Under the mower's red stop button there has to be something for the spring to stand on and for the button to land on. That is this part. It sits outside the sealed hull, on a deck that slopes 7.5° down to the front, so rain gets in round the button and must get out again.

Take the button's centre on the deck as datum, with its length running across the mower:
- Two round posts of the panel above, 6.4 mm thick, stand on the deck 43 mm to each side.
- The button has a 45 × 73 mm flange, 6 mm above the deck at rest. It must stop after 4 mm.
- Two 9 mm magnet posts hang from it, 22 mm to each side, and end 0.5 mm above the deck when it is pressed.
- The spring is 14 mm across and pushes with 6 to 9 N.

People will hit the button with a fist. One per mower, 40,000 a year.

Six millimetres of room less four of travel leaves a plate 2 mm thick, lying flat on the deck. It has the flange's own outline, 45 × 73 mm, so the button lands on it all round and a blow goes straight into the deck.

Two ears reach out to the panel's posts. Their holes are 0.09 mm tight, so the plate stays on the panel while that is being fitted; afterwards the deck holds it up. It needs no screws.

A collar 2 mm high, with a 14.4 mm bore, keeps the spring in the middle. Closed all round, it is a cup: water that gets into it stands up to 2 mm deep round the spring's foot and can't run out. So the collar has a gap 4 mm wide at its front, which is downhill, and the gap reaches down to the plate.

The magnet posts come down past the plate's top, so each gets an opening 12 mm wide. From there a 4 mm slot runs to the front edge, which is downhill, and lets the water out onto the deck.

It is a simple ASA moulding, drawn straight up and down.

The part in CadQuery (millimetres):

```python
"""Stop base. Pressed on two posts of the panel, it holds the spring, and the button lands on it all round. It lies outside the sealed shell: rain runs out of its slots and off the deck.

x runs forward and y to the left from the button's centre; the deck lies at z = -15, and the plate's top at z = -13."""

import math
import cadquery as cq


def lean(height, draft):
    """How far a drafted wall leans over its height."""
    return abs(height) * math.tan(math.radians(draft))


COVER = 2.5
DRAFT, FINE = 1.5, 0.6  # degrees on walls; on ribs, bosses and bores
BOSS_S = 6.4
PRESS = 0.09  # interference in a moulded seat
PANEL_SEAT = -15.0
RECESS = -5.0
CONSOLE_Y = 73
STOP_X = 222
STOP_L = 42
STOP_W = 70
STOP_R = 8
STOP_TRAVEL = 4
STOP_POSTS, STOP_FLANGE = [(STOP_X, CONSOLE_Y + side * 43) for side in (1, -1)], 1.5
STOP_MAGNETS = [(0, 22), (0, -22)]
STOP_FLOOR = RECESS - COVER - STOP_FLANGE - STOP_TRAVEL
STOP_SPRING_D = 14
MAGNET_D = 6


def level(z):
    """A workplane at height z."""
    return cq.Workplane("XY", origin=(0, 0, z))


ears, slot = [(x - STOP_X, y - CONSOLE_Y) for x, y in STOP_POSTS], MAGNET_D / 2 + 3
thickness = STOP_FLOOR - PANEL_SEAT

plate = (
    cq.Sketch()
    .rect(STOP_L + 2 * STOP_FLANGE, STOP_W + 2 * STOP_FLANGE)
    .vertices()
    .fillet(STOP_R + STOP_FLANGE)
)
ear = cq.Sketch().rect(BOSS_S + 5, BOSS_S + 9).vertices().fillet(5)
part = level(PANEL_SEAT).placeSketch(plate).extrude(thickness, taper=DRAFT)
part = part.union(
    level(PANEL_SEAT)
    .pushPoints([(x, y - math.copysign(2, y)) for x, y in ears])
    .placeSketch(ear)
    .extrude(thickness, taper=DRAFT)
)

collar = (
    level(STOP_FLOOR - 1)
    .circle((STOP_SPRING_D + 3.4) / 2 + lean(3, FINE))
    .extrude(3, taper=FINE)
)
bore = level(STOP_FLOOR - 2).circle((STOP_SPRING_D + 0.4) / 2).extrude(5, taper=-FINE)
# the gap at the collar's front lets water out
gap = (
    level(STOP_FLOOR - 0.5)
    .center(STOP_SPRING_D / 2, 0)
    .rect(STOP_SPRING_D, 4)
    .extrude(3.5, taper=-DRAFT)
)
part = part.union(collar.cut(bore).cut(gap))

part = part.cut(
    level(PANEL_SEAT)
    .pushPoints(ears)
    .circle((BOSS_S - PRESS) / 2)
    .extrude(thickness + 1, taper=-FINE)
)

# each magnet's window drains through a channel to the front edge
window = (
    cq.Sketch()
    .rect(2 * slot, 2 * slot)
    .vertices("<X")
    .fillet(5)
    .reset()
    .vertices(">X")
    .fillet(3)
)
part = part.cut(
    level(PANEL_SEAT - 1)
    .pushPoints(STOP_MAGNETS)
    .placeSketch(window)
    .extrude(thickness + 2, taper=-DRAFT)
)
part = part.cut(
    level(PANEL_SEAT - 1)
    .pushPoints([(x + STOP_L / 2, y) for x, y in STOP_MAGNETS])
    .rect(STOP_L, 4)
    .extrude(thickness + 2, taper=-DRAFT)
)

result = part
```
